This piece carries one side of a toy robot's waist from an axle under its body; measured from the waist axle, the lower axle lies 64 mm down and 32 mm back, and both are cross axles, 4.7 mm over the tips with 1.8 mm arms upright and level, that must not turn in it. A side guard is fixed to it by 4.97 mm friction pins 8 and 32 mm straight below the waist axle, the body's lower front corner lies 60.2 mm down and 23.2 mm back with its flat underside running rearward from there, another beam begins 4.3 mm behind the lower axle, and the pieces on either side leave 8.2 mm for its thickness. Lifting the 300 g robot by the waist puts 1.5 N on each of the two, pulling out a pin takes 30 N, holes should fall on the 8 mm block grid, and 120,000 are needed a year for indoor use.

A straight bar between the two axles would cut through the corner of the body. So the beam runs 48 mm straight down, steps 16 mm down and 16 mm back at 45°, and ends with 16 mm level under the body. The step passes the corner with about 4 mm to spare, and the level foot passes the underside with 0.1 mm. At 45° the middle hole of the step still falls on the 8 mm grid.

The end holes are cross-shaped and 0.06 mm tight at their waist, so the axles cannot turn. The other nine are 4.9 mm pin holes with recesses for collars and beads.

I mould it in ABS, 7.4 mm wide and 7.8 mm thick, cored from both faces to a 1.8 mm web. If the foot took the whole moment, 1.5 N x 32 mm = 48 N mm on about 46 mm³ at a pin hole gives 1 MPa, which is very little for ABS. Pulling out a pin asks far more, for it bends the beam sideways. With the beam held at both axles and the pin halfway down, 30 N x 64 mm / 4 = 480 N mm on about 18 mm³ at the pin hole gives 27 MPa, and ABS yields at some 40 MPa, so it holds.

The model, in CadQuery:

```python
"""Strut. The waist axle is at the origin; X points down, Y to the back and Z across the robot."""

import math
import cadquery as cq

U = 8
DRAFT = 0.6
SLOPE = math.tan(math.radians(DRAFT))
BEAM_W, BEAM_H = 7.4, 7.8
HOLE, RECESS, RECESS_DEEP, LEAD_IN = 4.9, 6.2, 0.8, 0.3
POCKET_W, POCKET_DEEP = 5, 3
AXLE, AXLE_ARM, AXLE_TIGHT = 4.7, 1.8, 0.06


def polar(length, angle):
    return length * math.cos(math.radians(angle)), length * math.sin(math.radians(angle))


def heading(a, b):
    return math.degrees(math.atan2(b[1] - a[1], b[0] - a[0]))


def middle(a, b):
    return (a[0] + b[0]) / 2, (a[1] + b[1]) / 2


def pin_hole():
    """The standard pin hole along Z, with a recess at each mouth."""
    neck = BEAM_H / 2 - RECESS_DEEP
    return (
        cq.Workplane("XZ")
        .polyline([(0, 0), (HOLE / 2, 0), (HOLE / 2, neck - LEAD_IN), (HOLE / 2 + LEAD_IN / 3, neck), (RECESS / 2 - 0.02, neck), (RECESS / 2, U / 2), (0, U / 2)])
        .close()
        .revolve(360, (0, 0, 0), (0, 1, 0))
        .mirror("XY", union=True)
    )


def cross(grow=0.0):
    """The section of a cross axle."""
    return (
        cq.Sketch()
        .rect(U, AXLE_ARM + grow)
        .rect(AXLE_ARM + grow, U)
        .clean()
        .circle((AXLE + grow) / 2, mode="i")
        .clean()
    )


def cross_socket(depth):
    """A hole that grips a cross axle, from its mouth at z = 0 down."""
    return cq.Workplane("XY").placeSketch(cross(2 * SLOPE * depth - AXLE_TIGHT)).extrude(-depth, taper=DRAFT)


def cross_hole(length=U):
    """A through hole along Z that grips a cross axle at its waist."""
    return cross_socket(length / 2).translate((0, 0, length / 2)).mirror("XY", union=True)


def pocket(length):
    """The core between two holes that lie length apart along X, in the upper face."""
    section = (
        cq.Sketch()
        .rect(length - 5.6, POCKET_W)
        .push([(-length / 2, 0), (length / 2, 0)])
        .circle(BEAM_W / 2, mode="s")
        .reset()
        .clean()
    )
    return (
        cq.Workplane("XY")
        .placeSketch(section)
        .extrude(-POCKET_DEEP, taper=DRAFT)
        .translate((0, 0, BEAM_H / 2))
    )


def row(start, angle, count, step=U):
    return [(start[0] + polar(k * step, angle)[0], start[1] + polar(k * step, angle)[1]) for k in range(count)]


def beam(*rows, crosses=()):
    """A beam through rows of holes along Z. crosses: places of those that are cross holes."""
    holes = sorted({(round(x, 6), round(y, 6)) for places in rows for x, y in places})
    spans = [(a, b) for places in rows for a, b in zip(places, places[1:])]

    outline = cq.Sketch()
    for first, *_, last in rows:
        outline = (
            outline.push([middle(first, last)])
            .slot(math.dist(first, last), BEAM_W, heading(first, last))
            .reset()
        )
    piece = cq.Workplane("XY").placeSketch(outline.clean()).extrude(BEAM_H / 2, both=True, taper=DRAFT)

    pin = pin_hole()
    for x, y in holes:
        if all(math.dist((x, y), at) > 1 for at in crosses):
            piece = piece.cut(pin.translate((x, y, 0)))
    for x, y in crosses:
        piece = piece.cut(cross_hole().translate((x, y, 0)))

    # Both faces are cored out between the holes, down to a web.
    for a, b in spans:
        core = (
            pocket(math.dist(a, b))
            .rotate((0, 0, 0), (0, 0, 1), heading(a, b))
            .translate((*middle(a, b), 0))
        )
        piece = piece.cut(core).cut(core.mirror("XY"))
    return piece


def make_strut():
    knee, foot = row((6 * U, 0), 45, 3, U * math.sqrt(2)), row((8 * U, 2 * U), 90, 3)
    return beam(row((0, 0), 0, 7), knee, foot, crosses=[(0, 0), foot[-1]])


result = make_strut()
```
